- Where it sits: on the open end of a spring cylinder, 200 mm across, where a 76 mm rod slides in and out by up to 272 mm.
- Job: keep a rod wiper and a bronze guide ring from being dragged out with the rod.
- Datum: the cylinder's end face and the rod's axis.
- Wiper: 84 mm outside, flush with the end face. Guide ring: 90 mm outside, also flush, round the wiper. A shoulder behind stops both from moving inward.
- The end face has four M5 threads, 11 mm deep, on a 106 mm circle.
- Load: about 100 N of drag along the rod.
- Room: nothing may stand more than 12 mm off the end face, as a pivot eye comes close when the rod is in.
- Dusty hall; the wiper must be replaceable on site.
- Needed: 2,400 a year.

A flat ring does this job, because everything it holds is flush with the end face. It is laser cut from 4 mm S235.

The bore is 80 mm. It laps the wiper's rim by 2 mm all round and covers the guide ring's whole end face, yet leaves 2 mm round the rod, so the ring never touches the sliding surface. The outside is 124 mm, which leaves 6 mm of metal beyond the screw holes.

Four 5.5 mm holes take M5 screws. Each carries about 25 N, so the thickness only has to keep the ring flat. With 5 mm screw heads it stands 9 mm off the face, inside the 12 allowed. Taking out four screws frees the wiper, which comes off over the rod once the rod end, with the pivot eye in it, is unscrewed. The springs inside pull the rod in with over 3 kN even when it is fully in, and would snatch it from whoever loosens it. So first, with the rod in, two M12 x 1.5 screws take the place of the plugs in the cylinder's closed end and hold the piston down; then the cylinder comes off its pivot pins, and only then is the rod end unscrewed. The two screws stay in until the cylinder is back on both pins.

The part in FreeCAD (millimetres):

```python
"""Clamp ring."""

import math

import FreeCAD as App
import Part
from FreeCAD import Vector

MIDDLE = (0, 0)


def polar(radius, angle, centre=MIDDLE):
    return centre[0] + radius * math.cos(math.radians(angle)), centre[1] + radius * math.sin(math.radians(angle))


def circle_of(count, pcd, first=0, centre=MIDDLE):
    return [polar(pcd / 2, first + 360 * k / count, centre) for k in range(count)]


CLEARANCE = {3: 3.4, 4: 4.5, 5: 5.5, 6: 6.6, 8: 9, 10: 11, 12: 13.5, 16: 17.5, 20: 22}
CLAMP_RING_BOLTS = circle_of(4, 106, 45)


def make_clamp_ring():
    plate = Part.makeCylinder(62, 4)
    plate = plate.cut(Part.makeCylinder(40, 4))
    for x, y in CLAMP_RING_BOLTS:
        plate = plate.cut(Part.makeCylinder(CLEARANCE[5] / 2, 4, Vector(x, y, 0)))
    return plate


result = make_clamp_ring()
Part.show(result)
```
